- Covers the wrist-roll motor on a robot's arm and holds the socket of the wrist camera's cable.
- Wrist housing: a flat face, 76 × 56 mm. Measured from the motor's axis, x runs along the long side, from -42 to 34 mm.
- Threads for M3 in that face: x = 30 and -31 mm, y = ±15 mm.
- The motor stands out of the face: 42 mm in diameter, 71 mm long with its plugs.
- Leads come out of the face at a corner, 19 mm from the axis both ways.
- Socket: M12, in the far end, 12 mm deep behind its flange, with room for its leads.
- A foam gasket, 3 mm thick, is to be squeezed to 2 mm.
- Rain, mud and knocks, but no working load.
- 60 a year.

With no working load and only 60 a year, a light printed shell in PA12 is enough. Milled from metal, the same 93.5 mm deep pocket would need a very long cutter.

The inside is 46 mm square. That leaves 2 mm round the motor, and the corner gives room for the leads, which a round shell would only reach at a much larger size. Behind the motor 22.5 mm remain for the socket and the bend of its leads.

Walls are 2.5 mm. The flange is 6 mm thick and has a rebate 2 mm deep: the rim lands on metal, so the screws can't crush the 3 mm gasket further. The flange reaches at least 8.5 mm beyond the box on the two sides with screws, and 2 mm on the other two. Paint shuts the pores of the sintered powder against rain.

The model, in CadQuery:

```python
"""Motor box."""

import cadquery as cq

CLEAR = {3: 3.4, 4: 4.5, 5: 5.5, 6: 6.6, 8: 9}

ROLL_Y = (-42, 34)
ROLL_HALF = 28
BOX_REBATE = 3.2
BOX_GASKET = (3, 2)
BOX_W, BOX_L, BOX_WALL, BOX_FLANGE, BOX_SCREWS = 51, 96, 2.5, 6, [(30, -15), (30, 15), (-31, -15), (-31, 15)]


def slab(x, y, z, radius):
    """A box between the limits on each axis, with round upright corners."""
    return (
        cq.Workplane("XY", origin=(sum(x) / 2, sum(y) / 2, z[0]))
        .rect(x[1] - x[0], y[1] - y[0])
        .extrude(z[1] - z[0])
        .edges("|Z")
        .fillet(radius)
    )


def span(width):
    return -width / 2, width / 2


def box_room(margin, high):
    """The motor box's inside, so much wider all round."""
    side = span(BOX_W - 2 * (BOX_WALL - margin))
    return slab(side, side, (0, high), 1 + margin)


def make_motor_box():
    return (
        slab(span(BOX_W), span(BOX_W), (0, BOX_L), 3)
        .union(slab((-ROLL_Y[1] - 1, ROLL_Y[1]), span(2 * ROLL_HALF - 1), (0, BOX_FLANGE), 3))
        .cut(box_room(0, BOX_L - BOX_WALL))
        .cut(box_room(BOX_REBATE, BOX_GASKET[1]))
        .copyWorkplane(cq.Workplane("XY", origin=(0, 0, BOX_FLANGE)))
        .pushPoints(BOX_SCREWS)
        .hole(CLEAR[3], BOX_FLANGE)
        .copyWorkplane(cq.Workplane("XY", origin=(0, 0, BOX_L)))
        .hole(12.3, BOX_WALL)
    )


result = make_motor_box()
```
